This arm hangs the trolley's deck from a wheel on the overhead wire, at both ends alike. Datum: foot centre on the deck; x along the wire, y across, z up.

Wheel 112x60 at z 297; wire at z 260, entering from +y.
Deck: M6 at y ±33, ±68; 5-mm dowels (±14, 10).
Bearings: 30x7 retained, y −43 to −36; 24x6 floating, from y 42.
Gearmotor face y −56: M6 at x 8, z 249, 345.
Rails on z 374: M6 at x ±13, y 19, −27.
Mirror arm face y −32: M5 at x ±10, z 201; 4-mm dowels (15, 215), (−15, 187).
Hinge and stop, face y −13: 10-mm spigots, M6 at x ±13, z 41.
Spring eyes M4: x −25, y −38, z 349, 368.
Lead clips: M4 on top (6, −8); M5 at +y, x 18, z 331.

Load 137 N. Outdoors. 20 yearly.

Bearings on both sides of the wheel and a wire that enters from +y lead to a yoke: up the near side, over the wheel, and down the far side to z 275, just above the wire. The lower arm cranks back under the wire, so the deck hangs straight.

So many pads on a cranked shape suit a sand casting in A356. It parts at x = 0, with 1 degree of draft each way, and cores form the hollows. The arm is a channel 50 mm wide with 4 mm walls, which also shelters the leads; small holes in the web take their ties.

All 137 N at 39 mm from the channel's centroid makes 5.4 N m, about 6 N/mm2, so casting sets the wall, not strength. The back passes the wheel by 3 mm.

The milled faces carry 3 to 4 mm of stock. Both bearing seats are bored in one set-up; the near one has a shoulder and a circlip groove.

The model, in CadQuery:

```python
"""Hanger."""

import math
import cadquery as cq

WIRE_D = 14
WIRE_Z = 395
PITCH = {3: 0.5, 4: 0.7, 5: 0.8, 6: 1, 8: 1.25, 10: 1.5}
CLEAR = {3: 3.4, 4: 4.5, 5: 5.5, 6: 6.6, 10: 11}
TIGHT = 0.02
LEAD_IN = 0.5
DECK_Z = 135
ROOT_D = 60
AXLE_Z = WIRE_Z + (WIRE_D + ROOT_D) / 2
ARM_W, ARM_H, ARM_WALL, DRAFT, CAST_R, CAST_STOCK = 50, 374, 4, 1, 3, 3
UPPER_Y, LOWER_Y, FAR_Y = (-54, -33), (-11, 12), (41, 49)
KNEE_Z, HOOD_T = (100, 153), 10
FOOT_Y, FOOT_T, TOE_H, GUSSET_H, FOOT_BOLTS = 83, 6, 10, 30, (-68, -33, 33, 68)
AXLE_H = AXLE_Z - DECK_Z
FAR_LEG_Z = AXLE_H - 22
MOTOR_Y, EAR_X, EAR_Z, PAD_D, BOSS_D = -56, 8, 48, 18, 44
NEAR_BEARING, NEAR_SEAT_Y, SHOULDER_D = (17, 30, 7), -36, 26  # 6903, located between a shoulder and a circlip
CIRCLIP_GROOVE = (31.4, 1.3)
FAR_BEARING = (12, 24, 6)
LUG_X, LUG_H, LUG_Y, LUG_D, LUG_BACK_Y, LUG_BACK_D = 13, 41, -13, 18, 14, 13
SPIGOT_D, LUG_BORE_DEEP = 10, 8
FOOT_DOWEL = (5, 16)
FOOT_DOWEL_X = 14
FOOT_DOWEL_Y = 10
SEAT_DOWEL, SEAT_DOWEL_AT = (4, 10), (15, 14)
TIE_X = 11
TIE_H = 61
TIE_HOLE_D = 4
HARNESS_X = -5
HARNESS_H = 166
HOOD_CLIP_AT = (6, -8)
LEG_CLIP_AT = (18, 331)
SEAT_Y, SEAT_H, SEAT_L, SEAT_RAMP, SEAT_BOLT_X = -32, 201, 46, 8, 10
RAIL_BOLT_X, RAIL_BOLT_Y, TRAY_BOLT_Y = 13, 19, -27
ANCHOR_Y, ANCHOR_H, ANCHOR_PAD_D, ANCHOR_PAD_Y = -38, (368, 349), 34, -44
SHAFT_HEAD_Y = NEAR_SEAT_Y - NEAR_BEARING[2]
X, Y, Z = cq.Vector(1, 0, 0), cq.Vector(0, 1, 0), cq.Vector(0, 0, 1)


class Drilled:
    """A hole from "at" along "way". tap: depth of thread."""

    def __init__(self, at, way, d, depth, tap=0):
        self.at, self.way, self.d, self.depth, self.tap = at, way, d, depth, tap


def sin(degrees):
    return math.sin(math.radians(degrees))


def cos(degrees):
    return math.cos(math.radians(degrees))


def drill(body, holes):
    for hole in holes:
        at = cq.Vector(*hole.at)
        if hole.tap:
            body = body.cut(cq.Solid.makeCylinder(hole.d / 2, hole.tap, at, hole.way))
        core = hole.d - PITCH[hole.d] if hole.tap else hole.d
        body = body.cut(cq.Solid.makeCylinder(core / 2, hole.depth, at, hole.way))
    return body


def outline(corners):
    """A polygon from (u, v) or (u, v, corner radius)."""
    points = [c[:2] for c in corners]
    shape = cq.Sketch().polygon(points + points[:1])
    for corner in corners:
        if len(corner) > 2:
            nearest = cq.selectors.NearestToPointSelector((corner[0], corner[1], 0))
            shape = shape.vertices(nearest).fillet(corner[2]).reset()
    return shape


def round_y(x, z, d, y0, y1):
    return cq.Solid.makeCylinder(d / 2, y1 - y0, cq.Vector(x, y0, z), Y)


def lead_in(at, way, d, size=LEAD_IN):
    return cq.Solid.makeCone(d / 2 + size, d / 2, size, cq.Vector(*at), way)


FOOT_DOWELS = [(u * FOOT_DOWEL_X, FOOT_DOWEL_Y) for u in (-1, 1)]
DOWEL_DEEP = FOOT_DOWEL[1] / 2 + 1
EARS = [(EAR_X, AXLE_H + v * EAR_Z) for v in (-1, 1)]
HANGER_FRONT_HOLES = [Drilled((x, MOTOR_Y, z), Y, 6, UPPER_Y[1] - MOTOR_Y, tap=UPPER_Y[1] - MOTOR_Y) for x, z in EARS]
HANGER_FRONT_HOLES += [Drilled((u * LUG_X, LUG_Y, LUG_H), Y, CLEAR[6], LUG_BACK_Y - LUG_Y) for u in (-1, 1)]
HANGER_JIG_HOLES = [Drilled((u * SEAT_BOLT_X, SEAT_Y, SEAT_H), -Y, CLEAR[5], 8) for u in (-1, 1)]
HANGER_JIG_HOLES += [Drilled((0, y, 0), Z, CLEAR[6], FOOT_T + 1) for y in FOOT_BOLTS]
HANGER_JIG_HOLES += [Drilled((u * RAIL_BOLT_X, y, ARM_H), -Z, 6, HOOD_T + 1, tap=HOOD_T + 1) for u in (-1, 1) for y in (RAIL_BOLT_Y, TRAY_BOLT_Y)]
HANGER_JIG_HOLES += [Drilled((-ARM_W / 2, ANCHOR_Y, z), X, 4, 11, tap=9) for z in ANCHOR_H]
SEAT_DOWELS = [(u * SEAT_DOWEL_AT[0], u * SEAT_DOWEL_AT[1]) for u in (-1, 1)]
HANGER_JIG_HOLES += [Drilled((x, y, 0), Z, FOOT_DOWEL[0] - TIGHT, DOWEL_DEEP) for x, y in FOOT_DOWELS]
HANGER_JIG_HOLES += [Drilled((x, SEAT_Y, SEAT_H + z), -Y, SEAT_DOWEL[0] - TIGHT, 8) for x, z in SEAT_DOWELS]
CRANK = cq.Vector(0, UPPER_Y[1] - LOWER_Y[1], KNEE_Z[1] - KNEE_Z[0]).normalized()
TIE_SPOTS = [((TIE_X, LOWER_Y[1], TIE_H), Z), ((TIE_X, (LOWER_Y[1] + UPPER_Y[1]) / 2, sum(KNEE_Z) / 2 + 4), CRANK)]
HANGER_JIG_HOLES += [Drilled(at, X.cross(along), TIE_HOLE_D, 8) for at, along in TIE_SPOTS]
HARNESS_SPOT = (HARNESS_X, UPPER_Y[1], HARNESS_H)
LEG_SPOT = (LEG_CLIP_AT[0], FAR_Y[1] - LEG_CLIP_AT[0] * sin(DRAFT) / cos(DRAFT), LEG_CLIP_AT[1])
HANGER_JIG_HOLES += [Drilled(HARNESS_SPOT, -Y, TIE_HOLE_D, 8), Drilled((*HOOD_CLIP_AT, ARM_H), -Z, 4, HOOD_T + 1, tap=HOOD_T + 1),
                     Drilled(LEG_SPOT, cq.Vector(-sin(DRAFT), -cos(DRAFT), 0), 5, FAR_Y[1] - FAR_Y[0], tap=FAR_Y[1] - FAR_Y[0])]


def hanger_outline():
    (rib, back), (low_rib, low_back), (far_in, far_out) = UPPER_Y, LOWER_Y, FAR_Y
    top, sole, hood = ARM_H + 1, -1, ARM_H - HOOD_T
    return outline([(-FOOT_Y, sole), (FOOT_Y, sole), (FOOT_Y, TOE_H, 2), (low_back, GUSSET_H, 14), (low_back, KNEE_Z[0] + 4, 36), (back, KNEE_Z[1] + 4, 18),
                    (back, hood, CAST_R), (far_in, hood, CAST_R), (far_in, FAR_LEG_Z, CAST_R), (far_out, FAR_LEG_Z, CAST_R), (far_out, top), (rib, top),
                    (rib, KNEE_Z[1] - 3, 36), (low_rib, KNEE_Z[0] - 2, 18), (low_rib, GUSSET_H, 14), (-FOOT_Y, TOE_H, 2)])


def drafted(shape, half):
    """An outline in Y and Z drawn out to both sides of the parting at x = 0, with draft."""
    return cq.Workplane("YZ").placeSketch(shape).extrude(half, taper=DRAFT).mirror("YZ", union=True)


def boss(x, z, d, face, floor):
    """A round pad from a web's floor out to its face, blended at the root; it ends in the ribs."""
    r, high = d / 2, floor - face
    profile = outline([(0, -1), (r + 2.5, -1), (r + 2.5, -0.1), (r, 0.2, 2), (r, high), (0, high)])
    pad = (
        cq.Workplane(cq.Plane(origin=(x, floor, z), xDir=(1, 0, 0), normal=(0, 0, -1)))
        .placeSketch(profile)
        .revolve(360, (0, 0, 0), (0, 1, 0))
    )
    return pad.intersect(cq.Workplane("XY", origin=(0, floor, z)).box(ARM_W - 2, 4 * high, 2 * d))


def hanger_blank():
    """The casting, with its faces milled."""
    web, low_web, inside = UPPER_Y[1] - ARM_WALL, LOWER_Y[1] - ARM_WALL, ARM_W / 2 - ARM_WALL
    beyond = FOOT_Y + 20
    channel = outline([(-beyond, FOOT_T), (low_web, FOOT_T, 8), (low_web, KNEE_Z[0] + 2, 32), (web, KNEE_Z[1] + 2, 22), (web, ARM_H + 20), (-beyond, ARM_H + 20)])
    heel = outline([(beyond, 2 * GUSSET_H), (LOWER_Y[1] + 1, 2 * GUSSET_H), (LOWER_Y[1] + 1, FOOT_T, 8), (beyond, FOOT_T)])
    blank = drafted(hanger_outline(), ARM_W / 2)
    for pocket in (channel, heel):
        blank = blank.cut(
            cq.Workplane("YZ", origin=(-inside, 0, 0))
            .placeSketch(pocket)
            .extrude(2 * inside)
            .faces("<X or >X")
            .edges()
            .fillet(CAST_R)
        )
    blank = blank.union(boss(0, AXLE_H, BOSS_D, MOTOR_Y, web))
    for x, z in EARS:
        blank = blank.union(boss(x, z, PAD_D, MOTOR_Y, web))
    for u in (-1, 1):
        blank = blank.union(boss(u * LUG_X, LUG_H, LUG_D, LUG_Y, low_web))
        blank = blank.union(round_y(u * LUG_X, LUG_H, LUG_BACK_D, low_web + 1, LUG_BACK_Y))
    blank = blank.union(boss(-ARM_W / 2, sum(ANCHOR_H) / 2, ANCHOR_PAD_D, ANCHOR_PAD_Y, web))  # for the spring anchors
    blank = blank.union(
        cq.Workplane("XY", origin=(-inside, ANCHOR_PAD_Y, min(ANCHOR_H) - 6))
        .placeSketch(outline([(-1, -3), (0, -3), (0, 0, 2.5), (3, 0), (3, 1), (-1, 1)]))
        .extrude(max(ANCHOR_H) - min(ANCHOR_H) + 12)
    )
    # seat of the mirror arm
    low, high, sunk, proud = SEAT_H - SEAT_L / 2, SEAT_H + SEAT_L / 2, UPPER_Y[1] - 0.5, SEAT_Y + CAST_STOCK + 0.5
    blank = blank.union(drafted(outline([(web + 2, low - SEAT_RAMP), (sunk, low - SEAT_RAMP), (proud, low), (proud, high), (sunk, high + SEAT_RAMP), (web + 2, high + SEAT_RAMP)]), ARM_W / 2))
    for y0, y1, z0, z1 in ((-beyond, beyond, -9, 0), (-beyond, beyond, ARM_H, ARM_H + 9), (SEAT_Y, 0, low - SEAT_RAMP, high + SEAT_RAMP)):
        blank = blank.cut(
            cq.Workplane("XY", origin=(-ARM_W, y0, z0)).box(2 * ARM_W, y1 - y0, z1 - z0, centered=False)
        )
    return blank


hanger = (
    hanger_blank()
    .cut(round_y(0, AXLE_H, FAR_BEARING[1], MOTOR_Y, FAR_Y[1]))
    .cut(round_y(0, AXLE_H, SHOULDER_D, MOTOR_Y, UPPER_Y[1]))
    .cut(round_y(0, AXLE_H, NEAR_BEARING[1], MOTOR_Y, NEAR_SEAT_Y))
    .cut(round_y(0, AXLE_H, CIRCLIP_GROOVE[0], SHAFT_HEAD_Y - CIRCLIP_GROOVE[1], SHAFT_HEAD_Y))
    .cut(lead_in((0, MOTOR_Y, AXLE_H), Y, NEAR_BEARING[1]))
    .cut(lead_in((0, FAR_Y[1], AXLE_H), -Y, FAR_BEARING[1], 2 * LEAD_IN))
)
for u in (-1, 1):
    hanger = hanger.cut(round_y(u * LUG_X, LUG_H, SPIGOT_D, LUG_Y, LUG_Y + LUG_BORE_DEEP))
    hanger = hanger.cut(lead_in((u * LUG_X, LUG_Y, LUG_H), Y, SPIGOT_D))

result = drill(hanger, HANGER_FRONT_HOLES + HANGER_JIG_HOLES)
```
